This is the main body of a hoist's three-stage gearbox. It carries the gear shafts, the motor and one end of the rope drum, and holds the oil. Datum: output axis and hoist frame face; depth runs into the gearbox.

- Frame: four M12 bolts on a 200 mm square; 8 mm pins at (-85, 82) and (85, -82)
- Bearing cups: 100 mm at the output, back at depth 8; 52 mm at heights 114 and 197, backs at 12
- Wheels: 185 mm (depth 36 to 82), 133 mm (84 to 114) and 100 mm (32 to 54), on those axes, fitted from behind as one set
- Motor at height 262: spigot 110 x 10 mm, face at -11, four M8 on a 145 mm circle; its 35 mm pinion reaches in to 60
- Output seal 72 x 8; cap 47 x 7 at height 114
- Rear cover joint at 143
- Brackets: M12 each side, heights -65 and 200, depths 21 and 131, 236 mm over faces
- M16 x 1.5 oil ports
- Load: 8 kN at depth -45.5, with 750 N m
- 2,000 a year, outdoors

The drum's pull and the gear reaction both leave through four bolts, so the body must be stiff and stand shocks: ductile iron, sand cast round one core. Walls are about 10 mm with 1° draft, and each bearing seat has 9 to 11 mm of iron round it.

The back is open rather than the body split, so no joint crosses a seat. The opening is 189 mm round the output, which passes the 185 mm wheel, and 142 mm wide above, which passes the 133 mm one.

The sides draw in to 87 mm from the centre line at the upper frame bolts. These then run through solid ears 43 mm deep, outside the oil room, with 26 mm spot faces for their washers. The reaction of 750 N m puts 750 / (4 x 0.141) = 1,330 N on each bolt.

Cup seats are 0.04 mm under size for a press fit. Pads, strips and bosses stand proud, so that the cutter needn't cover the whole faces round them. Two shallow slots in the motor face let a lever part the joint.

CAD program (build123d, mm):

```python
"""Housing."""

import math
from collections import namedtuple
from build123d import *

UP = (Align.CENTER, Align.CENTER, Align.MIN)
DOWN = (Align.CENTER, Align.CENTER, Align.MAX)
PRESS = 0.04
LEAD_IN, LEAD_IN_ANGLE = 0.8, 30  # at the bores of O-ring, seals and caps
LEAD_IN_LENGTH = LEAD_IN / math.tan(math.radians(LEAD_IN_ANGLE))
OUTPUT_HEIGHT = 118
CENTRES = 65, 83, 114
SECOND_Y = CENTRES[2]
FIRST_Y = SECOND_Y + CENTRES[1]
MOTOR_Y = FIRST_Y + CENTRES[0]
Taper = namedtuple("Taper", "bore outer width cone cup roller rollers angle lean apex reach cage")  # cage: the room that it needs behind the cup
SMALL = Taper(25, 52, 16.25, 15, 13, 6.3, 16, 13.856, 11.921, -82.886, 93.196, 2)  # 30205
LARGE = Taper(55, 100, 22.75, 21, 18, 10.6, 20, 14.931, 13.149, -154.252, 170.338, 4)  # 30211
OUTPUT_SEAL = (55, 72, 8)
CAP = (47, 7)
DOWEL_SEAT = 7.97
DOWEL_LENGTH = 28
PLUG = 16
WALL, DRAFT, CORNER, BLEND, SIDE = 10, 1, 4, 2.5, 116
FRONT, FLOOR, STEP, SHOULDER, HEEL, REAR, LIP = 6, 17, 43, 110, 128, 143, 12
WAIST = [(86, -86), (SIDE, -86), (SIDE, 47), (87, 79), (87, 125), (SIDE, 151)]
HEAD = [(SIDE, 297), (76, 324)]
PLATE_OUTLINE = [(76, -110), (86, -OUTPUT_HEIGHT), (109, -OUTPUT_HEIGHT), (SIDE, -109), *HEAD]
BODY_OUTLINE = [(76, -110)] + WAIST + HEAD
REAR_OUTLINE = [(58, -110)] + WAIST + [(SIDE, 238), (96, 266), (56, 266), (14, 311)]
HEEL_OUTLINE = BODY_OUTLINE[:1] + REAR_OUTLINE[1:]
PADS = [[(115.5, 154), (115.5, 87), (96, 66), (63, 66), (53, 81)],
        [(115.5, -89), (98, -67), (62, -67), (54, -78), (57, -93), (88, -117.5), (108.5, -117.5), (115.5, -108.5)]]
PAD_PITCH, PAD_HOLE = 200, 13.5  # four M12 bolts into the hoist frame
BOLT_SEAT, BOLT_SEAT_DEPTH = 26, 1.5  # spot faces for their ISO 7089 washers
PAD_PINS, PIN_DEPTH = [(-85, 82), (85, -82)], 12
STRIP_FACE, STRIP_WIDTH, STRIP_YS, STRIP_ZS, STRIP_THREAD, STRIP_DEPTH = 118, 28, (-65, 200), (21, 131), 12, 18
NOTCH_X, NOTCH_WIDTH, NOTCH_DEPTH, NOTCH_CORNER = 84, 34, 5, 6
OUTPUT_FACE, OUTPUT_BOSS, OUTPUT_STEP, CAP_FACE, CAP_BOSS = -4.5, 120, 146, 1, 70
FLANGE, FLANGE_FACE, FLANGE_BOSS_END, SPIGOT, SPIGOT_END, RECESS_FLOOR = 173, -11, 10, 110, -1, 3
STUD_CIRCLE = 145
STUD = 8
STUD_HOLE = 16
SEALED_BORES = [(0, OUTPUT_SEAL[1], OUTPUT_FACE), (SECOND_Y, CAP[0], CAP_FACE), (MOTOR_Y, SPIGOT, FLANGE_FACE)]
PRY_WIDTH, PRY_LENGTH, PRY_DEPTH = 12, 34, 3
PINION_HOLE, OIL_HOLE, OIL_Y = 44, 8, FIRST_Y + 16
LARGE_SEAT, SMALL_SEAT, SEAT_TOP = 8, 12, 27
SEATS = [(0, LARGE, LARGE_SEAT, 88), (SECOND_Y, SMALL, SMALL_SEAT, 44), (FIRST_Y, SMALL, SMALL_SEAT, 44)]  # with the shoulder's bore
OPENING, OPENING_WIDTH, OPENING_TOP = 189, 142, 183
PORT_FACE, PORT_DEPTH = 22, 15
PORTS = [Plane((0, 319.5, 85), z_dir=(0, 1, 0)), Plane((-111, 171, 126), z_dir=(-1, 0, 0)), Plane((-111, 17, 126), z_dir=(-1, 0, 0)),
         Plane((0, -106.5, 110), z_dir=(0, -1, 0))]  # breather, level plugs for other mounting positions, and the drain
GASKET = 0.5
COVER_THICK = 9
COVER_SCREWS = [(side * x, y) for x, y in ((52, -93), (93, -48), (93, 48), (88, 152), (84, 232)) for side in (1, -1)] + [(0, 282)]
COVER_DOWELS = [(76, -74), (-62, 244)]
COVER_SCREW = 8
COVER_THREAD = 20
COVER_DOWEL_DEPTH = DOWEL_LENGTH - COVER_THICK - GASKET + 1


def polar(radius, angle):
    return radius * math.cos(math.radians(angle)), radius * math.sin(math.radians(angle))


def circle_of(diameter, count, start=0):
    return [polar(diameter / 2, start + 360 * k / count) for k in range(count)]


PAD_HOLES = [(i * PAD_PITCH / 2, j * PAD_PITCH / 2) for i in (1, -1) for j in (1, -1)]
STRIP_HOLES = [Plane((side * STRIP_FACE, y, z), z_dir=(side, 0, 0)) for side in (1, -1) for y in STRIP_YS for z in STRIP_ZS]
STUDS = [(x, MOTOR_Y + y) for x, y in circle_of(STUD_CIRCLE, 4, 45)]


def turned(*points):
    """The solid of revolution of an outline of (radius, z), or (radius, z, fillet)."""
    with BuildPart() as part:
        with BuildSketch(Plane.XZ) as outline:
            Polygon(*[p[:2] for p in points], align=None)
            for r, z, blend in [p for p in points if len(p) > 2]:
                fillet(outline.vertices().sort_by_distance((r, z))[0], blend)
        revolve(axis=Axis.Z)
    return part.part


def ring(bore, outer, start, end):
    return turned((bore / 2, start), (outer / 2, start), (outer / 2, end), (bore / 2, end))


def lead_in(bore, mouth, way=1):
    foot = mouth + way * LEAD_IN_LENGTH
    return turned((0, mouth), (bore / 2 + LEAD_IN, mouth), (bore / 2, foot), (0, foot))


def symmetric(half, radius=CORNER, inset=0):
    """A face from the right half of its outline, with round corners."""
    with BuildSketch() as face:
        Polygon(*half, *[(-x, y) for x, y in reversed(half)], align=None)
        if inset:
            offset(amount=-inset, kind=Kind.INTERSECTION)
        fillet(face.vertices(), radius)
    return face.sketch


def rounds(part, z, *radii):
    """The circular edges of these radii at a station."""
    return [edge for edge in part.edges().filter_by(GeomType.CIRCLE) if abs(edge.center().Z - z) < 0.01 and any(abs(edge.radius - r) < 0.01 for r in radii)]


def housing_body(stock=0):
    """The housing as the pattern forms it, with stock on the faces that are machined."""
    with BuildPart() as body:
        for outline, end in (PLATE_OUTLINE, STEP), (BODY_OUTLINE, SHOULDER), (HEEL_OUTLINE, HEEL), (REAR_OUTLINE, REAR + stock):
            extrude(Pos(0, 0, FRONT) * symmetric(outline), end - FRONT, dir=(0, 0, 1), taper=DRAFT)
        for pad in PADS:
            with BuildSketch(Plane.XY.offset(FRONT)) as face:
                Polygon(*pad, align=None)
                fillet(face.vertices(), 4)
                mirror(about=Plane.YZ)
            extrude(amount=FRONT + stock, dir=(0, 0, -1), taper=4)
        for side in 1, -1:
            lean = math.tan(math.radians(DRAFT)) if stock else 0
            with BuildSketch(Plane((side * (STRIP_FACE + 1.8 * stock), 0, FRONT), x_dir=(0, side, 0), z_dir=(side, 0, lean))) as strips:
                with Locations(*[(side * y, 0) for y in STRIP_YS]):
                    Trapezoid(STRIP_WIDTH + 2, REAR - FRONT, 90 - DRAFT, align=(Align.CENTER, Align.MIN))
                fillet([v for v in strips.vertices().group_by(Axis.Y)[-1] if side * v.X > STRIP_YS[0]], 11)
            extrude(amount=-WALL - 1.8 * stock)
        for y, diameter, face in (0, OUTPUT_STEP, CAP_FACE), (0, OUTPUT_BOSS, OUTPUT_FACE - stock), (SECOND_Y, CAP_BOSS, CAP_FACE - stock):
            with Locations((0, y, face)):
                Cone(diameter / 2, diameter / 2 + 1, FRONT - face, align=UP)
        fillet(rounds(body, FRONT, OUTPUT_STEP / 2 + 1, CAP_BOSS / 2 + 1), BLEND - 0.5)
        with Locations((0, MOTOR_Y)):
            r = FLANGE / 2
            add(turned((0, FLANGE_FACE - stock), (r, FLANGE_FACE - stock), (r + 0.4, FRONT), (r, FLANGE_BOSS_END), (0, FLANGE_BOSS_END)))
            r = SPIGOT / 2 - 2
            add(turned((0, FLANGE_FACE - 3), (r, FLANGE_FACE - 3), (r - 0.6, RECESS_FLOOR - 2), (r - 3, RECESS_FLOOR), (0, RECESS_FLOOR)), mode=Mode.SUBTRACT)
    return body.part


def housing_room(stock=0):
    """The oil room and its rear opening, as the core forms them."""
    with BuildPart() as room:
        for outline, end in (BODY_OUTLINE, SHOULDER - WALL), (HEEL_OUTLINE, HEEL - WALL), (REAR_OUTLINE, REAR - LIP):
            bay = extrude(Pos(0, 0, FLOOR) * symmetric(outline, 6, WALL), end - FLOOR, dir=(0, 0, 1), taper=DRAFT, mode=Mode.PRIVATE)
            add(bay.fillet(BLEND, bay.edges().filter_by(Plane.XY)))
        for y, bearing, _, _ in SEATS:
            with Locations((0, y, FLOOR)):
                Cone(bearing.outer / 2 + WALL + 1, bearing.outer / 2 + WALL - 1, SEAT_TOP - FLOOR, align=UP, mode=Mode.SUBTRACT)
        fillet(rounds(room, FLOOR, *[bearing.outer / 2 + WALL + 1 for bearing in (SMALL, LARGE)]), BLEND)
        with Locations(*[(x, y, REAR) for x, y in COVER_SCREWS + COVER_DOWELS]):
            Cone(9, 10, COVER_THREAD + WALL, align=DOWN, mode=Mode.SUBTRACT)
        with Locations(*STRIP_HOLES):
            Cone(11.5, 13, STRIP_DEPTH + WALL + 3, align=DOWN, mode=Mode.SUBTRACT)
        with Locations(*PORTS):
            Cone(13, 15, PORT_DEPTH - 3, align=DOWN, mode=Mode.SUBTRACT)
        extrude(Pos(0, 0, REAR - LIP) * opening(), LIP + stock)
    return room.part


def opening():
    with BuildSketch() as face:
        Circle(OPENING / 2)
        with Locations((0, OPENING_TOP / 2)):
            SlotCenterToCenter(OPENING_TOP, OPENING_WIDTH, rotation=90)
        fillet([v for v in face.vertices() if 0 < v.Y < OPENING / 2], 15)
    return face.sketch


def notches():
    with BuildSketch() as faces:  # they lie beyond the parting and are milled
        with Locations((SIDE, 0), (-SIDE, 0)):
            RectangleRounded(2 * (SIDE - NOTCH_X), NOTCH_WIDTH, NOTCH_CORNER)
    return faces.sketch


with BuildPart() as housing:
    add(housing_body())
    add(housing_room(), mode=Mode.SUBTRACT)
    for y, bearing, seat, shoulder in SEATS:
        with Locations((0, y)):
            add(ring(0, bearing.outer - PRESS, seat, SEAT_TOP), mode=Mode.SUBTRACT)
            add(ring(0, shoulder, seat - bearing.cage, seat), mode=Mode.SUBTRACT)
    add(ring(0, OUTPUT_SEAL[1], OUTPUT_FACE, LARGE_SEAT), mode=Mode.SUBTRACT)
    with Locations((0, SECOND_Y)):
        add(ring(0, CAP[0], CAP_FACE, CAP_FACE + CAP[1]), mode=Mode.SUBTRACT)
        add(ring(0, SEATS[1][3], CAP_FACE, SMALL_SEAT), mode=Mode.SUBTRACT)
    with Locations((0, MOTOR_Y)):
        add(ring(0, SPIGOT, FLANGE_FACE, SPIGOT_END + 1), mode=Mode.SUBTRACT)
        add(ring(0, PINION_HOLE, RECESS_FLOOR, FLOOR), mode=Mode.SUBTRACT)
    add([Pos(0, y) * lead_in(bore, mouth) for y, bore, mouth in SEALED_BORES], mode=Mode.SUBTRACT)
    with Locations(*[(x, y, STEP) for x, y in PAD_HOLES]):
        Cylinder(BOLT_SEAT / 2, BOLT_SEAT_DEPTH, align=DOWN, mode=Mode.SUBTRACT)
    with Locations((0, OIL_Y, SPIGOT_END)):
        Cylinder(OIL_HOLE / 2, SMALL_SEAT - SPIGOT_END, align=UP, mode=Mode.SUBTRACT)
    with BuildSketch(Plane.XY.offset(FLANGE_FACE)):
        with Locations((FLANGE / 2, MOTOR_Y), (-FLANGE / 2, MOTOR_Y)):
            SlotOverall(PRY_LENGTH, PRY_WIDTH, rotation=90)
    extrude(amount=PRY_DEPTH, mode=Mode.SUBTRACT)
    extrude(Pos(0, 0, FRONT) * notches(), NOTCH_DEPTH, mode=Mode.SUBTRACT)
    for places, z, diameter, depth in (PAD_HOLES, 0, PAD_HOLE, STEP), (PAD_PINS, 0, DOWEL_SEAT, PIN_DEPTH + 1), (STUDS, FLANGE_FACE, STUD, STUD_HOLE):
        with Locations(*[(x, y, z) for x, y in places]):
            Cylinder(diameter / 2, depth, align=UP, mode=Mode.SUBTRACT)
    for places, diameter, depth in (COVER_SCREWS, COVER_SCREW, COVER_THREAD), (COVER_DOWELS, DOWEL_SEAT, COVER_DOWEL_DEPTH):
        with Locations(*[(x, y, REAR) for x, y in places]):
            Cylinder(diameter / 2, depth, align=DOWN, mode=Mode.SUBTRACT)
    with Locations(*STRIP_HOLES):
        Cylinder(STRIP_THREAD / 2, STRIP_DEPTH, align=DOWN, mode=Mode.SUBTRACT)
    with Locations(*PORTS):
        Cylinder(PORT_FACE / 2, WALL, align=UP, mode=Mode.SUBTRACT)
        Cylinder(PLUG / 2, PORT_DEPTH, align=DOWN, mode=Mode.SUBTRACT)

result = housing.part
```
